- Hand lever that tips a toy loader's bucket through a link. A child pulls it forward with one finger, at up to 15 N.
- Datum: its pivot on the boom, on the centreline. Millimetres; both sides alike.
- Boom: a fixed 4.25 mm axle between faces 16 out.
- Link: joined on a 16 mm radius, which lies 48 degrees above level, toward the rear, when the bucket is rolled back. From there it swings 111.5 degrees forward.
- Link's seats: 5 mm bore to 30 out, open on one side, which faces the rear, 35.2 degrees below level, when the bucket is rolled back. Lips 3.75 apart guard them from 22 to 23.75 out, and line up for entry 42 degrees beyond the rolled-back end.
- Rolled-back stop: a rounded edge of the boom, 6 mm radius, centred 27.9 behind and 16.1 above the datum.
- Sandpit use; 100,000 a year.

I draw the lever as a ladder: two side bars, a hub at the pivot, a pair of hubs at 16 mm and a grip bar at 31.5 mm. That radius gives the finger about twice the link's leverage, and it also lands the 8 mm grip on the boom's rounded edge as the rolled-back stop.

It is one ABS moulding from a two-plate mould. The lower hub is open behind, so the core forms its 4.5 mm bore. A window in front lets the other half shape two barbs, 0.25 mm each, that snap round the axle. Bars, hubs and grip are cored from behind.

The link's joints need no snap. Each stud is 4.75 mm round, with a neck cut to 3.5 mm across flats. The neck passes the 3.75 mm lips only at the entry angle; once the lever turns into its range, the stud is locked in. The price is a slimmer neck, which is the weak spot if the lever is forced.

CAD program (CadQuery, mm):

```python
"""Rocker, the hand lever, drawn lying flat: the origin is its pivot on the centreline, x runs up the lever and z points to its front."""

from math import asin, atan2, cos, degrees, dist, radians, sin, tan
import cadquery as cq


def polar(r, angle, at=(0, 0)):
    return at[0] + r * cos(radians(angle)), at[1] + r * sin(radians(angle))


def plus(a, b):
    return a[0] + b[0], a[1] + b[1]


def bearing(a, b):
    return degrees(atan2(b[1] - a[1], b[0] - a[0]))


WALL, DRAFT, PLAY = 2, 0.6, 0.25
HUB_BORE = 4.5
CAP_BORE = 5
AXLE_D = HUB_BORE - PLAY
ROCKER_AT = (-129.5, 79.5)
CARRIER_AT = (-167.5, 15.3)
ROCKER_ANGLE, ROCKER_CRANK, CARRIER_CRANK = 48, 16, polar(11, 98)  # the rocker lies past centre, and locks the loaded bucket
LINK_AT, LINK_END = polar(ROCKER_CRANK, ROCKER_ANGLE, ROCKER_AT), plus(CARRIER_AT, CARRIER_CRANK)
BRACKET = (16, 18.2)
HUB_D, GRIP_AT, GRIP_Y, RAIL_Y, RAIL_DEPTH, BOX_Y = 8, 31.5, 16.2, (10.4, 15.4), 5.8, 8.75
HUB_Y, HUB_WINDOW, HUB_BARB, CRANK_Y, CRANK_WINDOW = BRACKET[0] - PLAY, (-4, 4), 0.25, (BOX_Y, 21.75), (13.5, 19.5)
CAP_STUD, CAP_FLATS, CAP_LIPS, KEY_TURN = 29.7, 3.5, (CRANK_Y[1] + PLAY, 23.75), -42
LINK_CRANKED = 3.5
LINK_ANGLE = bearing(LINK_END, LINK_AT) + degrees(asin(LINK_CRANKED / dist(LINK_AT, LINK_END)))


def side(y):
    """The side view, at a distance y on the near side."""
    return cq.Workplane("XZ", origin=(0, -y, 0))


def disc(centre, d, y0, y1):
    return side(y0).moveTo(*centre).circle(d / 2).extrude(y1 - y0)


def drafted(y0, y1, parting=0):
    """The room between y0 and y1, whose faces lean together by the draft on both sides of the parting line."""
    reach = 90
    lean = reach * tan(radians(DRAFT))
    return (
        cq.Workplane("YZ", origin=(0, 0, parting))
        .polyline([
            (-y0, 0), (-y0 - lean, reach), (-y1 + lean, reach),
            (-y1, 0), (-y1 + lean, -reach), (-y0 - lean, -reach),
        ])
        .close()
        .extrude(100, both=True)
    )


def hub(centre, y0, y1):
    """A hub with draft on its faces."""
    return disc(centre, HUB_D, y0 - 1, y1 + 1).intersect(drafted(y0, y1))


def pocket(x0, x1, y0, y1, floor, rim):
    """A cored recess in plan view, from its floor out to rim, with 1 degree of draft; the corners are its size at z = 0."""
    way = 1 if rim > floor else -1
    x, y, w, h = (x0 + x1) / 2, (y0 + y1) / 2, x1 - x0, y1 - y0
    grow0, grow1 = (2 * way * z * tan(radians(1)) for z in (floor, rim))
    return (
        cq.Workplane("XY", origin=(0, 0, floor))
        .moveTo(x, y)
        .rect(w + grow0, h + grow0)
        .workplane(offset=rim - floor)
        .moveTo(x, y)
        .rect(w + grow1, h + grow1)
        .loft(ruled=True)
    )


def throat(bore, gap):
    """How far behind the middle of a bore its lips lie, if they stand gap apart."""
    return -((bore**2 - gap**2) ** 0.5) / 2


def clip_cores(bore, gap, flare, ends, window):
    """A bearing that is open behind: a seat between the ends, and under the window two lips, whose mouth widens from gap to flare."""
    r, neck = bore / 2, throat(bore, gap)
    seat = (
        side(ends[0])
        .moveTo(-r, 0)
        .lineTo(-r - 0.2, -5)
        .lineTo(r + 0.2, -5)
        .lineTo(r, 0)
        .threePointArc((0, r), (-r, 0))
        .close()
        .extrude(ends[1] - ends[0])
    )
    x, z = polar(r, bearing((0, 0), (gap / 2, neck)) / 2)
    keyhole = (
        side(window[0])
        .moveTo(-r - 0.2, 5)
        .lineTo(r + 0.2, 5)
        .lineTo(r, 0)
        .threePointArc((x, z), (gap / 2, neck))
        .lineTo(flare / 2, -5)
        .lineTo(-flare / 2, -5)
        .lineTo(-gap / 2, neck)
        .threePointArc((-x, z), (-r, 0))
        .close()
        .extrude(window[1] - window[0])
    )
    room = drafted(*window, parting=8)
    return seat.cut(room), keyhole.intersect(room)


HUB_CLIP = HUB_BORE, AXLE_D - 2 * HUB_BARB, HUB_BORE + 0.4, (-HUB_Y - 1, HUB_Y + 1), HUB_WINDOW


def make_rocker():
    y, crank = -sum(RAIL_Y) / 2, (ROCKER_CRANK, 0)
    rocker = (
        side(RAIL_Y[0] - 1)
        .moveTo(GRIP_AT / 2, 0)
        .rect(GRIP_AT, RAIL_DEPTH)
        .extrude(RAIL_Y[1] - RAIL_Y[0] + 2)
        .intersect(drafted(*RAIL_Y))
        .edges("|X")
        .edges(">Z")
        .fillet(0.6)
    )
    rocker = rocker.union(hub((GRIP_AT, 0), -GRIP_Y, GRIP_Y))

    # The lower hub is open behind; under its window two barbs snap round the boom's axle
    rocker = rocker.union(hub((0, 0), -HUB_Y, HUB_Y))
    for core in clip_cores(*HUB_CLIP):
        rocker = rocker.cut(core)

    # The middle hubs are one with the rails and with the axle in their windows; an open box lies between them
    rocker = (
        rocker.union(hub(crank, *CRANK_Y))
        .cut(pocket(ROCKER_CRANK - 2.6, ROCKER_CRANK + 2.6, -CRANK_WINDOW[1], -CRANK_WINDOW[0], 0, 5))
        .union(disc(crank, 3.1, CRANK_WINDOW[0] - 0.5, CRANK_WINDOW[1] + 0.5))
        .union(cq.Workplane("XY").moveTo(*crank).rect(5, 2 * BOX_Y + 1).extrude(3, both=True, taper=1))
        .cut(pocket(ROCKER_CRANK - 1.4, ROCKER_CRANK + 1.4, 1 - BOX_Y, BOX_Y - 1, -1.5, 5))
    )

    # Keyed stud for the link
    stud_d, neck_end = CAP_BORE - PLAY, CAP_LIPS[1] + PLAY
    section = (
        cq.Sketch()
        .circle(stud_d / 2)
        .rect(CAP_FLATS, stud_d + 1, angle=LINK_ANGLE - ROCKER_ANGLE - KEY_TURN, mode="i")
    )
    neck = (
        cq.Workplane("XZ", origin=(ROCKER_CRANK, 1 - CRANK_Y[1], 0))
        .placeSketch(section)
        .extrude(neck_end - CRANK_Y[1] + 1)
    )
    head = disc(crank, stud_d, neck_end, CAP_STUD).faces("<Y").edges().chamfer(0.4)
    rocker = rocker.union(neck).union(head)

    # Rails, middle hubs and grip are cored from behind
    for x0, x1 in ((0, ROCKER_CRANK), (ROCKER_CRANK, GRIP_AT)):
        rocker = rocker.cut(pocket(x0 + 3.8, x1 - 3.8, y - 0.8, y + 0.8, 1, -5))
    for y0, y1, top in ((BOX_Y + 1.9, CRANK_WINDOW[0] - 1.4, 1.8), (RAIL_Y[1], CRANK_WINDOW[1] - 0.5, -1.8)):
        rocker = rocker.cut(pocket(ROCKER_CRANK - 1.8, ROCKER_CRANK + 1.8, -y1, -y0, top, -5))
    rocker = rocker.cut(pocket(GRIP_AT - 2, GRIP_AT + 2, WALL - GRIP_Y, -0.7, 1.6, -5))

    far_side = cq.Workplane("XY").box(200, 100, 100, centered=(True, False, True))
    near_half = rocker.cut(far_side)
    return near_half.union(near_half.mirror("XZ"), clean=False)


result = make_rocker()
```
